- Holds the servo that drives a vertical ball screw by a toothed belt, on top of a moving ram.
- Datum: motor axis, level with the ram's top; y toward the screw, whose axis is at y = 100.7.
- Motor: hangs below, 3.6 kg; 80 mm square flange, 70 mm pilot, four M6 on a 90 mm circle at the corners.
- Ram: two steel pads, |x| = 72 to 148, y = 18 to 62, with M8 threads at x = ±102 and ±126, y = 33.
- The motor must move 6 mm toward the screw to slip the belt on, and 2 mm away to tighten it.
- Screw brake: 83.5 mm across on the screw's axis, at the same height.
- Cover: inside faces at y = -44.8 and x = ±152.
- On top: a cable bracket with M5 screws at x = ±77, y = -7 and 23, and an earth screw M5 at (100, -28).
- Leads of 12 mm on one side, 9 and 7 mm on the other, pass down at x = ±107.
- Belt force: 375 N peak. 60 a year.

Belt adjustment shapes this plate. It slides on the ram's pads in four slots, 9 mm wide with 8 mm between end centres, placed so that 6 mm of the way is slack and 2 mm is take-up.

The room is tight in the same direction. The plate runs from y = -40 to 48.9. Pushed fully toward the screw it clears the brake by 4 mm, and pulled back it stays 2.8 mm off the cover. Its 280 mm width reaches past the outer screws.

It rides on the ram, so it is 6061 flat bar, milled: about 0.6 kg, a third of steel. At 12 mm thick the motor's M6 threads are two diameters deep, which aluminium needs. The 70 mm bore centres the motor and lets the shaft through.

The belt's 375 N is far below the friction of four M8 screws, so no stop is needed. Two 28 mm holes at x = ±107 pass the leads between slots and front edge.

CAD program (build123d, mm):

```python
"""Motor plate. Round the Z motor's axis. It slides on the ram's two pads to tighten the belt."""

import math
from build123d import *

UP = (0, 0, 1)
HANGING = (Align.CENTER, Align.CENTER, Align.MAX)


def row(pitch, count):
    return [(i - (count - 1) / 2) * pitch for i in range(count)]


def square(dx, dy, x=0, y=0):
    return [(x + a, y + b) for a in row(dx, 2) for b in row(dy, 2)]


def ring(d, angles, x=0, y=0):
    return [(x + d / 2 * math.cos(math.radians(a)), y + d / 2 * math.sin(math.radians(a))) for a in angles]


def level(points, z):
    return [(x, y, z) for x, y in points]


CLEAR = {3: 3.4, 4: 4.5, 5: 5.5, 6: 6.6, 8: 9, 10: 11, 12: 13.5, 16: 17.5}
CORNERS = (45, 135, 225, 315)
SERVO_S = 80
SERVO_PILOT_D = 70
SERVO_SCREWS = ring(90, CORNERS)
MOTOR_PLATE_W, MOTOR_PLATE_L, MOTOR_PLATE_T = 280, 88.9, 12
MOTOR_PLATE_SCREWS, BELT_SLACK, BELT_TAKE_UP = [(x, 33) for x in (-126, -102, 102, 126)], 6, 2  # from the motor's axis; its slots' two ways
Z_CABLE_HOLES, Z_CABLE_HOLE_D = [(x, 0) for x in row(214, 2)], 28
STAND_Y = 8
STAND_SCREWS = square(154, 30, 0, STAND_Y)
RAM_STUD = (100, -28)


def facing(way, points):
    """Locations at the points, with z along `way`."""
    return [Plane(point, z_dir=way).location for point in points]


def drill(d, way, points, depth):
    """Holes into the face that looks toward `way`."""
    with Locations(*facing(way, points)):
        Cylinder(d / 2, depth, align=HANGING, mode=Mode.SUBTRACT)


def bore(d, z, depth, lead=0.5):
    """A seat on the z axis that is open at height z, with its lead-in; a negative depth opens it downward."""
    down = math.copysign(1, depth)
    with BuildSketch(Plane.XZ) as half:
        Polygon((0, z), (d / 2 + lead, z), (d / 2, z - down * lead), (d / 2, z - depth), (0, z - depth), align=None)
    revolve(half.sketch, Axis.Z, mode=Mode.SUBTRACT)


MOTOR_PLATE_SLOTS = [(x, y + (BELT_TAKE_UP - BELT_SLACK) / 2) for x, y in MOTOR_PLATE_SCREWS]

with BuildPart() as plate:
    with BuildSketch():
        with Locations((0, -SERVO_S / 2)):
            Rectangle(MOTOR_PLATE_W, MOTOR_PLATE_L, align=(Align.CENTER, Align.MIN))
        with Locations(*MOTOR_PLATE_SLOTS):
            SlotCenterToCenter(BELT_SLACK + BELT_TAKE_UP, CLEAR[8], rotation=90, mode=Mode.SUBTRACT)
    extrude(amount=MOTOR_PLATE_T)
    bore(SERVO_PILOT_D, 0, -MOTOR_PLATE_T)
    drill(6, UP, level(SERVO_SCREWS, MOTOR_PLATE_T), MOTOR_PLATE_T)
    drill(5, UP, level([*STAND_SCREWS, RAM_STUD], MOTOR_PLATE_T), MOTOR_PLATE_T)
    drill(Z_CABLE_HOLE_D, UP, level(Z_CABLE_HOLES, MOTOR_PLATE_T), MOTOR_PLATE_T)

result = plate.part
```
